In a servo motor's stator, the starts of four coils have to be joined in parallel and led to one supply wire of 1.9 mm over its insulation. About the shaft axis, the four coil ends stand upright as tinned 1.4 mm pigtails at 27.5 mm radius, 90 degrees apart, and the supply wire is soldered at 32 mm radius in line with one of them. Other pigtails stand on the same circle, the nearest 6 mm away, and must not be touched; four such conductors and the insulation between them share a trough 6.3 mm deep between 21.2 and 35.7 mm radius, the phase carries 4.5 A crest continuously and 14 A briefly, everything is later potted, and 10,000 are needed a year.

A flat ring joins all four coils in one piece and stacks in the shallow trough. I stamp it from 0.8 mm copper and tin it for soldering.

The ring lies inside the circle of pigtails, from 23 to 24.8 mm radius, so it passes the other coils' ends with almost 2 mm to spare. Only four tabs, 3.2 mm wide, reach out. Each has a 1.5 mm hole that drops over its pigtail and leaves 0.85 mm of copper beside it. One tab runs on to 32 mm radius, where the supply wire is soldered away from the coil's joint.

The current is 3.2 A rms. Three of the four coils feed that tab round both halves of the ring, so a half carries 1.2 A on 1.44 mm², or 0.8 A/mm². Heating is therefore slight, even at the short peak.

The part in FreeCAD (millimetres):

```python
"""Phase ring U."""

import math
import FreeCAD as App
import Part
from FreeCAD import Vector

TEETH = 12
TOOTH_ANGLE = 360 / TEETH
TAIL_X, TAIL_Y, TAIL_D = 27.3, 3, 1.4
RING_R = (23, 24.8)
RING_T = 0.8
TAB_W = 3.2
LEAD_TOOTH = 3
LEAD_R = 32


def polar(radius, angle):
    return radius * math.cos(math.radians(angle)), radius * math.sin(math.radians(angle))


def annulus(outer, inner, height):
    return Part.makeCylinder(outer, height).cut(Part.makeCylinder(inner, height))


TAIL_R = math.hypot(TAIL_X, TAIL_Y)


def tail_angle(tooth, side):
    """Where a coil's start (side 1) or end (side -1) stands."""
    return tooth * TOOTH_ANGLE + side * math.degrees(math.atan2(TAIL_Y, TAIL_X))


def tail(tooth, side):
    return polar(TAIL_R, tail_angle(tooth, side))


def ring_tails(phase):
    """As (tooth, side): the star ring (phase None) takes the end of every coil, a phase ring the start of every third."""
    return [(k, -1) for k in range(TEETH)] if phase is None else [(k, 1) for k in range(phase, TEETH, 3)]


def ring_holes(phase):
    return [tail(*place) for place in ring_tails(phase)]


def ring_tab(root, reach, angle):
    """A tab from radius root outwards, with its round end centred at radius reach."""
    half = TAB_W / 2
    a, b = Vector(root, -half, 0), Vector(reach, -half, 0)
    c, d = Vector(reach, half, 0), Vector(root, half, 0)
    outline = Part.Wire([
        Part.LineSegment(a, b).toShape(),
        Part.Arc(b, Vector(reach + half, 0, 0), c).toShape(),
        Part.LineSegment(c, d).toShape(),
        Part.LineSegment(d, a).toShape(),
    ])
    tab = Part.Face(outline).extrude(Vector(0, 0, RING_T))
    tab.rotate(Vector(0, 0, 0), Vector(0, 0, 1), angle)
    return tab


def ring_body(phase):
    root = RING_R[0] + TAB_W / 2 + 0.1
    tails = ring_tails(phase)
    body = annulus(RING_R[1], RING_R[0], RING_T)
    # the seam of the round faces goes under the first tab
    body.rotate(Vector(0, 0, 0), Vector(0, 0, 1), tail_angle(*tails[0]))
    tabs = []
    for tooth, side in tails:
        reach = LEAD_R if tooth - LEAD_TOOTH == phase else TAIL_R
        tabs.append(ring_tab(root, reach, tail_angle(tooth, side)))
    return body.multiFuse(tabs).removeSplitter()


phase = 0

ring = ring_body(phase)
for x, y in ring_holes(phase):
    ring = ring.cut(Part.makeCylinder(TAIL_D / 2 + 0.05, RING_T + 2, Vector(x, y, -1)))

result = ring
Part.show(result)
```
